The part holds an optical encoder's circuit board true to a motor shaft, and backs the spring washer that preloads the rear bearing. Datum: the housing's back face, on the shaft's axis; plus is into the housing.

- Housing: bearing bore 22.01 mm; three M2.5 threads on a radius of 21.8 mm at 0°, 120° and 240°.
- Spring washer, 17.8 to 21.6 mm across: needs its seat at +1.8 mm and pushes with 25 N.
- Code wheel, turning at 6,000 rpm: 16 mm across from −2 to −3.5 mm, 37 mm across from −3.5 to −4.5 mm.
- Board: rests at −7.1 mm. On a radius of 21.8 mm it has M2 screws at 60°, 180° and 300° and 2 mm dowels at 90° and 270°.
- A gasket round it leaves 50.4 mm.
- The optics tolerate 0.4 mm off centre.
- 30,000 a year.

Everything here hangs on one axis, so the bearing's bore is the datum for the board too. A spigot of 21.97 mm enters that bore with 0.04 mm of play and ends at +1.8 mm, where it backs the spring washer.

Five posts and a plate in one piece suit die casting in A380. Face, spigot and bore are then turned in one chucking, so they run true to each other. The holes are drilled in a jig that sits on the spigot, which ties the dowels to the same axis.

The plate is 49.6 mm across and 2.5 mm thick. Its 17.5 mm bore clears the code wheel's 16 mm flange by 0.75 mm all round. The posts taper from 5.2 mm at the plate to 4.6 mm at the tip, for release from the die, and clear the 37 mm disc by over 0.7 mm. Three are tapped M2 and two take the dowels.

The part in CadQuery (millimetres):

```python
"""Encoder carrier."""

import math
import cadquery as cq

LEAD_IN = 0.3
CAST_STOCK = 0.5
PITCH = {2: 0.4, 2.5: 0.45, 3: 0.5}
CLEAR = {2: 2.4, 2.5: 2.9, 3: 3.4}
DRILL_POINT = 140
REAR_BEARING = (8, 22, 7)  # 608
CARRIER_D, CARRIER_T, CARRIER_BORE, CARRIER_SPIGOT, CARRIER_PLAY = 49.6, 2.5, 17.5, 1.8, 0.03
CARRIER_R, CARRIER_SCREWS, CARRIER_POSTS, CARRIER_DOWELS = 21.8, (0, 120, 240), (60, 180, 300), (90, 270)
CARRIER_POST_D, CARRIER_POST_END, BOARD_THREAD = 4.6, 7.1, 5
SMALL_PIN_D = 2


def tan(angle):
    return math.tan(math.radians(angle))


def polar(radius, angle):
    return radius * math.cos(math.radians(angle)), radius * math.sin(math.radians(angle))


def revolved(*points):
    """Half a section (radius, height), revolved about z."""
    return cq.Workplane("XZ").polyline(points).close().revolve(360, (0, 0, 0), (0, 1, 0))


def tapped(d, depth):
    """A blind thread from z = 0 up, drilled two pitches deeper."""
    drill, end = (d - PITCH[d]) / 2, depth + 2 * PITCH[d]
    return revolved((0, 0), (d / 2, 0), (d / 2, depth), (drill, depth), (drill, end),
                    (0, end + drill / tan(DRILL_POINT / 2)))


rim, bore = CARRIER_D / 2, CARRIER_BORE / 2
spigot = (REAR_BEARING[1] - CARRIER_PLAY) / 2
# The rim keeps its casting draft, cut off at the mounting face, z = 0.
rim_top = rim - 0.15 * CARRIER_T / (CARRIER_T + CAST_STOCK)

carrier = revolved((bore, -CARRIER_T), (rim, -CARRIER_T), (rim_top, 0), (spigot, 0), (spigot, CARRIER_SPIGOT - LEAD_IN),
                   (spigot - LEAD_IN, CARRIER_SPIGOT), (bore, CARRIER_SPIGOT))

post = cq.Solid.makeCone(CARRIER_POST_D / 2 + 0.3, CARRIER_POST_D / 2, CARRIER_POST_END - CARRIER_T,
                         cq.Vector(0, 0, 0), cq.Vector(0, 0, -1))
carrier = carrier.union(
    cq.Workplane("XY", origin=(0, 0, -CARRIER_T))
    .pushPoints([polar(CARRIER_R, a) for a in CARRIER_POSTS + CARRIER_DOWELS])
    .eachpoint(lambda loc: post.moved(loc))
)

carrier = carrier.cut(
    cq.Workplane("XY")
    .pushPoints([polar(CARRIER_R, a) for a in CARRIER_SCREWS])
    .circle(CLEAR[2.5] / 2)
    .extrude(-CARRIER_T)
)
carrier = carrier.cut(
    cq.Workplane("XY")
    .pushPoints([polar(CARRIER_R, a) for a in CARRIER_DOWELS])
    .circle(SMALL_PIN_D / 2)
    .extrude(-CARRIER_POST_END)
)

thread = tapped(2, BOARD_THREAD).val()
carrier = carrier.cut(
    cq.Workplane("XY", origin=(0, 0, -CARRIER_POST_END))
    .pushPoints([polar(CARRIER_R, a) for a in CARRIER_POSTS])
    .eachpoint(lambda loc: thread.moved(loc))
)

result = carrier
```
